- Job: a cross wall in a pallet shuttle's welded steel chassis. It holds a gearmotor and the middle bearing of the shaft that this motor turns through a spur pair.
- Datum: y = 0 on the vehicle's centre line, z = 0 at the lane's running surface.
- Shaft bush: 34 mm outside, 12 mm seat length, at y 0, z 104.
- Gearmotor: 11 kg, pilot 60 mm, four M8 on a 60 x 60 mm pattern, at y -59.4, z 66. Gear centres are 70.5 mm apart.
- Two chassis walls, 6 mm thick, face each other at y ±280. They may be slotted.
- Chains run beside both walls and leave only z 42 to 88 free there.
- Also crossing this wall's plane: a cable trough at y -168 to -118, z 96 to 116; cables on the pan beyond y -125; the battery's plugs at y 80 to 184, z 18 to 38.
- The floor pan's upper face is at z 11, and the deck's underside comes down to z 142. The pan is screwed to a tab on this wall's foot at y 10.
- Load: 255 N m on the shaft, 290 N m on the gearmotor.
- 200 a year.

The gear centres matter most, so both bores belong in one plate and are finished in one set-up before welding. Heat then can't shift one against the other.

I laser-cut it from 12 mm S355, which welds well and gives the bush its whole seat. About 9 mm of metal remain between the bush's bore and the nearest gearmotor screw. At 290 N m each of the four screws carries 1.7 kN on its 42.4 mm radius.

The middle is a broad shield from z 11 to 134. Toward the walls it narrows to two tongues 36 mm high, from z 48 to 84, which pass between the chains' strands. Each ends in a tenon 24 mm high that enters the wall's slot and stops 0.5 mm short of its far face. The tenons place the plate for welding. The foot reaches from y -120 to 30, so the pan's tab has an edge to be welded to.

The part in CadQuery (millimetres):

```python
"""Bulkhead. Carries the changeover gears; its two tongues pass between the strands of the chains.
Drawn flat: x here is the vehicle's y, y here is its height z, and the thickness lies along the lane."""

import math
import cadquery as cq

CLEAR = {3: 3.2, 4: 4.5, 5: 5.5, 6: 6.6, 8: 9, 10: 11}
GEAR_BUSH_OUTSIDE = 34
WALL_T = 6
FLOOR = 11
WALL_IN = 280
WALL_OUT = WALL_IN + WALL_T
BULKHEAD_T, TONGUE_Z = 12, 66
TENON_H = 24
TENON_SHORT = 0.5
CHANGE_Z = 104
MODULE = 3
GEAR_TEETH = 22
PINION_TEETH = 25
GEAR_CENTRES, CHANGE_PINION_Z = MODULE * (GEAR_TEETH + PINION_TEETH) / 2, 66
CHANGE_PINION_Y = -math.sqrt(GEAR_CENTRES**2 - (CHANGE_Z - CHANGE_PINION_Z) ** 2)
CHANGE_MOTOR_PILOT, CHANGE_MOTOR_BOLTS, CHANGE_MOTOR_SCREW = 60, 60, 8

tongues = cq.Workplane("XY").moveTo(0, TONGUE_Z).rect(2 * WALL_IN, 36).extrude(BULKHEAD_T)
tenons = cq.Workplane("XY").moveTo(0, TONGUE_Z).rect(2 * (WALL_OUT - TENON_SHORT), TENON_H).extrude(BULKHEAD_T)

bulkhead = (
    cq.Workplane("XY")
    .polyline([(-120, FLOOR), (30, FLOOR), (70, 48), (70, 84), (25, 134), (-25, 134), (-104, 112), (-116, 84), (-150, 48)])
    .close()
    .extrude(BULKHEAD_T)
    .union(tongues)
    .union(tenons)
    .faces(">Z")
    .workplane(origin=(0, 0, BULKHEAD_T))
    .pushPoints([(0, CHANGE_Z)])
    .hole(GEAR_BUSH_OUTSIDE)
    .pushPoints([(CHANGE_PINION_Y, CHANGE_PINION_Z)])
    .hole(CHANGE_MOTOR_PILOT)
    .center(CHANGE_PINION_Y, CHANGE_PINION_Z)
    .rarray(CHANGE_MOTOR_BOLTS, CHANGE_MOTOR_BOLTS, 2, 2)
    .hole(CLEAR[CHANGE_MOTOR_SCREW])
)

result = bulkhead
```
